A sprung side mower swings about an upright axis when it meets a tree. This part is the fixed axle of that swing.

- It stands on a 6 mm steel plate with a 30.3 mm hole and is joined to it for good.
- Two sealed ball bearings, 25 x 52 x 15 mm, turn round it with a 14 mm spacer between their inner rings. The lower ring starts 7 mm above the plate.
- The inner rings must be clamped from above, and come off by hand for service.
- The bearings' housing starts 4 mm above the plate, with an opening of 44 mm diameter round the axle.
- Weight and spring tilt the axle with 60 N m; allow three times that for knocks.
- Dust, wet grass, 60 degrees of swing.
- 40 a year.

Knocks bring 180 N m. On a 25 mm journal with an 8.5 mm bore, 1,513 mm³, that makes 119 MPa. S355 bar carries this with room to spare and welds well. The part is turned, drilled through and tapped.

From the bottom up:
- A 30 mm spigot, 5 mm long, centres it in the plate for welding.
- A 44 mm base, 3 mm high, gives the weld a wide foot and stays 1 mm below the turning housing.
- A 32 mm shoulder ends 7 mm up. It carries the lower inner ring without touching the seal.
- The journal is 24.98 mm, so the rings slide on by hand.

The rings and spacer stack up to 44 mm, but the journal is only 43.5 mm long. A washer under an M10 screw therefore presses on the upper ring and not on the post. The thread is 18 mm deep.

CAD program (OpenSCAD, mm):

```openscad
// Wing post.

$fn = 96;

RING_SLIP = 0.02;  // play in a bearing's inner ring that is slid on and clamped
SHELL_Z = 210;
PAD_T = 6;
POST_BASE = [44, 3];
POST_SPIGOT = [30, 5];
KNUCKLE_Z = 220;
SPINDLE_BEARING = [25, 52, 15];
SPACER_L = 14;
LIP_T = 3;
BEARING_STACK = 2 * SPINDLE_BEARING[2] + SPACER_L;

PAD_Z = SHELL_Z + PAD_T;
POST_SEAT_Z = KNUCKLE_Z + LIP_T - PAD_Z;
POST_L = POST_SEAT_Z + BEARING_STACK - 0.5;
POST_THREAD = 18;
POST_D = SPINDLE_BEARING[0] - RING_SLIP;
POST_PROFILE = [
    [POST_SPIGOT[0] - 2, -POST_SPIGOT[1]],
    [POST_SPIGOT[0], 1 - POST_SPIGOT[1]],
    [POST_SPIGOT[0], 0],
    [POST_BASE[0], 0],
    POST_BASE,
    [32, POST_BASE[1]],
    [32, POST_SEAT_Z],
    [POST_D, POST_SEAT_Z],
    [POST_D, POST_L - 1],
    [POST_D - 2, POST_L]
];

// Revolves the half section through corners [diameter, z] about z.
module turned(profile) {
    rotate_extrude()
        polygon([for (p = profile) [p[0] / 2, p[1]]]);
}

module wing_post() {
    turned(concat(POST_PROFILE, [
        [10, POST_L],
        [10, POST_L - POST_THREAD],
        [8.5, POST_L - POST_THREAD],
        [8.5, -POST_SPIGOT[1]]
    ]));
}

wing_post();
```
